This upper housing half of a network cable plug passes 3 W from a chip to a heat sink on its top and shares a 125 N cable pull; 200,000 a year. In mm from the middle (x), front shoulder (y, forward) and underside (z), it spans y -35 to 58.3, 18.35 wide, with its top at z 8.5 in the cage, whose roof tab needs a recess 10.6 x 1.2 from y 48.2 and whose side flaps catch at y 18.6. It meets a 1.5 pad (chip top z 4.9, y 18), the lower half at z 3.3 (4.5 behind the shoulder), its hooked posts (x ±7.7, y 39 to 42, hooks z 4.45 to 5.5 from y 41.1), M1.6 screws reaching z 7.85 (x ±6.8, y -10 and -29), a latch sliding 2 (strips x ±8.85 below z 7, stepping in to x ±8 with guide tongues up to z 7.6 at y 15.3 to 17.6, bridge z 10.9 behind y -31.2), its 1.8 springs (x ±6.8, z 4.5, rear ends y -21), a cable collar (neck 9.6, flange 12 x 9.7 at y -33.5 to -31.8), the cable's taped braid (8.2, z 4.5, y -30.5 to -23), a circuit card (16.42 wide, top z 3.3), and a conductive silicone bead, 0.45 wide and 0.6 high, that is cured on this part and closes the seam on each side from the shoulder to y 37; its last 4 mm are 0.9 wide and hold the card down.

The part needs thin walls, a flat heat face and many small seats, so I cast it in zinc and plate it with nickel over copper. A boss over the chip comes down to z 6.05. That leaves 1.15 mm for the 1.5 mm pad, a 23% squeeze. The roof around the boss is 1 mm thick.

The latch tracks, spring pockets and cable rooms all open toward the seam, so the die can draw them. Only the eyes for the hooks need a slide. A sill under each eye slips beneath its hook, and a 6 degree relief lets the shell go in tilted.

Four drilled holes are tapped from z 4.5 to 8.5, so the screws engage over 3.35 mm, about two diameters. Behind the shoulder the top rises to z 11.8 with six cooling ribs, 1 mm wide at 2.4 mm pitch. Round pads on the ribs give the ejector pins somewhere to push.

The part in FreeCAD (millimetres):

```python
"""Top shell."""

import math
import FreeCAD as App
import Part
from FreeCAD import Vector

WIDTH, HEIGHT, TIP, REAR = 18.35, 8.5, 58.3, -35
BODY_FRONT = -0.1
RIB_TOP = 11.8
STOP = TIP - 10.1  # QSFP-DD stop face
LATCH = STOP - 29.6  # QSFP-DD latch shoulders
RECESS_HALF, RECESS_DEPTH = 5.3, 1.2
CARD_W = 16.42
CARD_T = 1.0
CARD_Z = 2.3
SEAM, AXIS = CARD_Z + CARD_T, 4.5  # behind the shoulder, under the slider's arms, the seam steps up to the cable's axis
OUTSIDE, INSIDE, CORNER, PLAY = 0.6, 2, 0.4, 0.1  # drafts, default corner radius, running clearance
MOUTH = 43.5
NOSE_Z = 6.4
NOSE_STEP = TIP - 4.5
STEP_DEPTH = 0.25
DECK, RIB_END, RIB_W, RIB_PITCH, RIBS = 10.7, -31, 1.0, 2.4, 6
EJECTOR_D, EJECTOR_Y, EJECTOR_PITCH = 1.7, -5.3, 6.15
GROOVE_X, GROOVE_W, GROOVE_END, GROOVE_DEPTH = 7.7, 1.4, 32, 0.3
WINDOW_X, WINDOW_Y, WINDOW_W, WINDOW_L = 6.7, 49.4, 1.6, 1.4
CEILING = 7.5
REAR_CEILING = 9.3
WALL = 1.2
WIDE_ROOM = 15.4
NARROW_ROOM = 14
CHANNEL = 10.2
WAIST, CHANNEL_END, CHANNEL_R = 22.3, -7.6, 0.9
CARD_ROOM = 0.3  # keeps the metal off the card's tracks, and off the edges of a thick card
POST_X, POST_Y, POST_W, POST_L, POST_TOP = 7.7, 40.5, 1.2, 3, 5.5
HOOK_Z, HOOK_L, TILT = 4.4, 0.9, 5  # the posts end in hooks; the top shell slides under them tilted, and bears on them as it swings shut
POST_BACK, POST_FRONT = POST_Y - POST_L / 2, POST_Y + POST_L / 2
PIVOT = POST_FRONT - HOOK_L + PLAY
SCREW_X = 6.8
SCREW_YS = (-10, -29)
SCREW_D = 1.6
TAP_DRILL = 1.25
TAP_DEPTH = 4
DRILL_DEPTH = 4.7
SCREWS = [(side * SCREW_X, y) for y in SCREW_YS for side in (-1, 1)]
STRIP, BEND_R = 0.5, 0.5
ARM_X, ARM_Z, FINGER_Z = 8.85, (1.5, 7), (2.9, 5.6)  # ARM_X: the middle of the strip
ARM_END = 17.6
FINGER_END = 21.2
JOG_Y = 11.5
JOG = 0.85
SHOULDER_X, LEAD_L = 8.9, 1.6  # the shoulders' edge lies 0.2 under the wedge's crest, and slopes out to the side
GUIDE_Y, GUIDE_Z, GUIDE_W = 15.3, (0.9, 7.6), 0.75  # tongues at an arm's end run in grooves, so that it can't spring out
LUG_Y = -12.8
TRACK, POCKET = ARM_X - STRIP / 2 - 0.15, ARM_X - JOG - STRIP / 2 - PLAY
HOOK_ON = 4.4  # the slider goes on this far back, with its bridge behind the shell
SPRING_X = 6.8
SPRING_D = 1.8
SPRING_FITTED = 8
SPRING_FRONT = LUG_Y - STRIP / 2
SPRING_SEAT, SEAT_L = SPRING_FRONT - SPRING_FITTED, 1.2
CHIP_H = 1.6
CHIP_Y = 18
PAD = 10
PAD_T = 1.5
SQUEEZE = 0.35
BOSS_Z = SEAM + CHIP_H + PAD_T - SQUEEZE
JACKET_Y = (-40, -23)
TAPE_BACK = -30.5
TOOTH_YS, TOOTH_W, TOOTH_D = (-29.6, -26.8, -24), 1.2, 7.7  # three ribs in each shell bite into the taped braid
COLLAR_D = 12
NECK_D, FLANGE_W, FLANGE_Y = 9.6, COLLAR_D, (-33.5, -31.8)
GATE_ROOM = 0.7  # beside the flange, for the stub of its gate, whichever way up it lies
BEAD_W = 0.45
BEAD_SEAT = 0.45
BEAD_END = POST_BACK - 2
BEAD_XS = ((NARROW_ROOM / 2 + POCKET) / 2, CARD_W / 2 + PLAY + BEAD_W / 2)
BEAD_EDGE = BEAD_XS[1] + BEAD_W / 2


def rectangle(width, y0, y1, z, x, r):
    """A level rectangle with corners of radius r."""
    left, right = x - width / 2 + r, x + width / 2 - r
    back, front = y0 + r, y1 - r
    corners = [Vector(right, front, z), Vector(left, front, z), Vector(left, back, z), Vector(right, back, z)]
    if not r:
        return Part.makePolygon(corners + corners[:1])
    arcs = [Part.makeCircle(r, c, Vector(0, 0, 1), 90 * k, 90 * k + 90) for k, c in enumerate(corners)]
    edges = []
    for arc, following in zip(arcs, arcs[1:] + arcs[:1]):
        edges += [arc, Part.makeLine(arc.valueAt(arc.LastParameter), following.valueAt(following.FirstParameter))]
    return Part.Wire(edges)


def block(width, y0, y1, z0, z1, x=0, r=CORNER, draft=INSIDE, edge=0):
    """A drafted block that has its full size at z0; edge rounds its far face."""
    inset = abs(z1 - z0) * math.tan(math.radians(draft))
    near = rectangle(width, y0, y1, z0, x, r)
    far = rectangle(width - 2 * inset, y0 + inset, y1 - inset, z1, x, r - inset if r else 0)
    body = Part.makeLoft([near, far], True, True)
    if edge:
        body = body.makeFillet(edge, [e for e in body.Edges if all(abs(v.Z - z1) < 1e-6 for v in e.Vertexes)])
    return body


def prism(points, direction):
    return Part.Face(Part.makePolygon(points + points[:1])).extrude(direction)


def across(*outline):
    """A side view (y, z), right across the plug."""
    return prism([Vector(-WIDTH, y, z) for y, z in outline], Vector(2 * WIDTH, 0, 0))


def rod(d, y0, y1):
    return Part.makeCylinder(d / 2, y1 - y0, Vector(0, y1, AXIS), Vector(0, -1, 0))


def seam_side():
    """What the shell has open toward the seam: tracks, latch pockets, spring pockets, cable rooms."""
    track, finger = ARM_Z[1] + PLAY, FINGER_Z[1] + PLAY
    pocket = AXIS + SPRING_D / 2 + 0.15
    shoulder = prism(
        [
            Vector(SHOULDER_X, LATCH - 1, SEAM),
            Vector(WIDTH, LATCH - 1, SEAM),
            Vector(WIDTH, LATCH + LEAD_L, SEAM),
            Vector(WIDTH / 2, LATCH + LEAD_L, SEAM),
            Vector(SHOULDER_X, LATCH, SEAM),
        ],
        Vector(0, 0, track - SEAM),
    )
    rooms = (
        block(4, REAR - 1, LATCH - 1, SEAM, track, TRACK + 2, r=0, draft=1)
        .fuse(block(4, JOG_Y - HOOK_ON, LATCH, SEAM, track, POCKET + 2, r=0, draft=0.5))
        .fuse(block(4, LATCH - 1, FINGER_END + 0.3, SEAM, finger, POCKET + 2, r=0, draft=0.5))
        .fuse(block(GUIDE_W, GUIDE_Y - HOOK_ON - 0.3, ARM_END + 0.4, SEAM, GUIDE_Z[1] + 0.15, POCKET + GUIDE_W / 2, r=0, draft=0.5))
        .fuse(shoulder)
        .fuse(block(SPRING_D + 0.2, SPRING_SEAT, LUG_Y + 0.5, AXIS, pocket, SPRING_X, r=0.1, draft=1))
        .fuse(block(3, SPRING_FRONT - HOOK_ON - 0.6, LUG_Y + 0.5, AXIS, pocket, SPRING_X + 1.5, r=0, draft=1))
    )
    rooms = (
        rooms
        .fuse(rooms.mirror(Vector(0, 0, 0), Vector(1, 0, 0)))
        .fuse(block(NARROW_ROOM, CHANNEL_END, -WALL, SEAM, REAR_CEILING, r=1, edge=CORNER))
        .fuse(block(CHANNEL, FLANGE_Y[1] - 1, CHANNEL_END + 3, SEAM, REAR_CEILING, r=0, edge=CHANNEL_R))
    )
    for y in TOOTH_YS:
        rooms = rooms.cut(block(CHANNEL + 1, y - TOOTH_W / 2, y + TOOTH_W / 2, REAR_CEILING, SEAM, r=0))
    return (
        rooms
        .fuse(block(FLANGE_W + 2 * GATE_ROOM, FLANGE_Y[0] - 0.05, FLANGE_Y[1] + PLAY, AXIS, AXIS + NECK_D / 2 + PLAY, draft=1))
        .fuse(rod(TOOTH_D, TAPE_BACK, JACKET_Y[1]))
        .fuse(rod(NECK_D, REAR - 1, FLANGE_Y[0] + 0.5))
    )


def top_form():
    """The top shell as seen from outside."""
    deck_w = (RIBS + 1) * RIB_PITCH - RIB_W - 0.4
    form = block(WIDTH, REAR, TIP, SEAM, RIB_TOP, draft=OUTSIDE)
    form = form.cut(block(deck_w, REAR - 1, 1, RIB_TOP, DECK, r=0))
    for k in range(RIBS):  # ribs, with their ejector pads staggered
        x = (k - (RIBS - 1) / 2) * RIB_PITCH
        form = form.fuse(block(RIB_W, RIB_END, 1, DECK, RIB_TOP, x, r=0, draft=3))
        for n in range(1 - k % 2, 5, 2):
            place = Vector(x, EJECTOR_Y - n * EJECTOR_PITCH, DECK)
            pad = Part.makeCone(EJECTOR_D / 2, EJECTOR_D / 2 - 0.06, RIB_TOP - DECK, place)
            form = form.fuse(pad.rotated(place, Vector(0, 0, 1), 90))  # the cone's seam lies inside the rib
    form = form.removeSplitter()
    form = form.cut(across((BODY_FRONT, HEIGHT), (TIP + 1, HEIGHT), (TIP + 1, RIB_TOP), (BODY_FRONT - 1, RIB_TOP), (BODY_FRONT - 0.1, DECK + 0.3)))  # thermal face
    form = form.cut(across((REAR - 1, DECK), (RIB_END, DECK), (RIB_END + 0.05, RIB_TOP), (REAR - 1, RIB_TOP)))  # seat of the slider's bridge
    for side in (-1, 1):
        form = form.cut(block(4, REAR - 1, RIB_END + 0.05, DECK, ARM_Z[1] + PLAY, side * (TRACK + 2), r=0, draft=1))
    form = form.removeSplitter()
    bends = []
    for e in form.Edges:
        c = e.CenterOfMass
        if c.y < RIB_END and abs(c.z - DECK) < 0.01 and abs(abs(c.x) - TRACK) < 0.01:
            bends.append(e)
    form = form.makeChamfer(BEND_R * 0.75, bends)
    rim = [e for e in form.Edges if e.CenterOfMass.y > 1 and abs(e.CenterOfMass.z - HEIGHT) < 0.01]
    form = form.makeChamfer(0.25, rim)
    recess = RECESS_HALF + GROOVE_X - GROOVE_W / 2 + PLAY  # runs out into the groove
    return (
        form
        .cut(block(recess + PLAY, STOP, TIP + 1, HEIGHT, HEIGHT - RECESS_DEPTH, (recess - PLAY) / 2 - RECESS_HALF, r=0.2, draft=1))
        .cut(block(GROOVE_W, GROOVE_END, TIP + 2, HEIGHT, HEIGHT - GROOVE_DEPTH, GROOVE_X, r=0.6))
    )


def hook_eye(side):
    """The opening in the top shell's front wall that a hook lies in."""
    width, height = POST_W + 2 * PLAY, POST_TOP + 2 * PLAY - HOOK_Z
    length = MOUTH + 1 - PIVOT
    growth = 2 * length * math.tan(math.radians(0.6))
    x, y, z = side * POST_X, PIVOT - PLAY, HOOK_Z + height / 2
    sections = []
    for y, w, h in ((y, width, height), (y + length, width + growth, height + growth)):
        corners = [
            Vector(x - w / 2, y, z - h / 2),
            Vector(x + w / 2, y, z - h / 2),
            Vector(x + w / 2, y, z + h / 2),
            Vector(x - w / 2, y, z + h / 2),
        ]
        sections.append(Part.makePolygon(corners + corners[:1]))
    return Part.makeLoft(sections, True)


def top_casting():
    casting = (
        top_form()
        .cut(across((MOUTH, SEAM), (TIP + 1, SEAM), (TIP + 1, NOSE_Z + STEP_DEPTH), (NOSE_STEP + STEP_DEPTH, NOSE_Z + STEP_DEPTH), (NOSE_STEP, NOSE_Z), (MOUTH + 0.1, NOSE_Z)))
        .cut(across((REAR - 1, SEAM), (PLAY, SEAM), (PLAY - 0.05, AXIS), (REAR - 1, AXIS)))
        .cut(block(WIDE_ROOM, WAIST, POST_Y - 4, SEAM, CEILING, r=1, edge=CORNER))
        .cut(block(NARROW_ROOM, CHANNEL_END + 2, WAIST + 4, SEAM, CEILING, r=1, edge=CORNER))
        .cut(block(2 * POST_X - 3, POST_Y - 8, MOUTH - WALL, SEAM, CEILING, r=1, edge=CORNER))
        .fuse(block(PAD + 1, CHIP_Y - PAD / 2 - 0.5, CHIP_Y + PAD / 2 + 0.5, CEILING, BOSS_Z, r=1, draft=5))  # boss over the retimer
        .cut(seam_side())
        .cut(block(2 * POCKET + PLAY, -1, WAIST, SEAM, SEAM + BEAD_SEAT, r=0))  # the beads' seat
        .cut(block(2 * BEAD_EDGE + PLAY, FINGER_END, BEAD_END + PLAY, SEAM, SEAM + BEAD_SEAT, r=0.1))
        .cut(block(CARD_W + 2 * PLAY, BEAD_END - 1, MOUTH + 1, SEAM, SEAM + CARD_ROOM, r=0))
    )
    for x in (TRACK + 0.07, -TRACK - 2.07):  # room for the slider's elbows
        elbow = [Vector(x, RIB_END + y, ARM_Z[1] + z) for y, z in ((-0.5, 0), (1.2, 0), (-0.5, 1.7))]
        casting = casting.cut(prism(elbow, Vector(2, 0, 0)))
    casting = casting.cut(across((PIVOT, SEAM), (PIVOT + 3, SEAM), (PIVOT + 3, SEAM + 3 * math.tan(math.radians(TILT + 1)))))  # room to tilt
    for side in (-1, 1):
        casting = (
            casting
            .cut(hook_eye(side))
            .fuse(block(SPRING_D, SPRING_SEAT - SEAT_L, SPRING_SEAT, AXIS, AXIS - SPRING_D / 2, side * SPRING_X, r=0.1))  # seats the whole end of a spring
            .cut(block(POST_W + 2 * PLAY, POST_BACK - HOOK_L - 3 * PLAY, PIVOT, SEAM, POST_TOP + 2 * PLAY, side * POST_X, r=0, draft=1))
            .cut(block(WINDOW_W, WINDOW_Y - WINDOW_L / 2, WINDOW_Y + WINDOW_L / 2, NOSE_Z, HEIGHT, side * WINDOW_X, r=0, draft=2))
        )
    return casting


result = top_casting()
for x, y in SCREWS:
    # tapped M1.6
    result = result.cut(Part.makeCylinder(SCREW_D / 2, TAP_DEPTH, Vector(x, y, AXIS)))
    result = result.cut(Part.makeCylinder(TAP_DRILL / 2, DRILL_DEPTH, Vector(x, y, AXIS)))
result = result.removeSplitter()
Part.show(result)
```
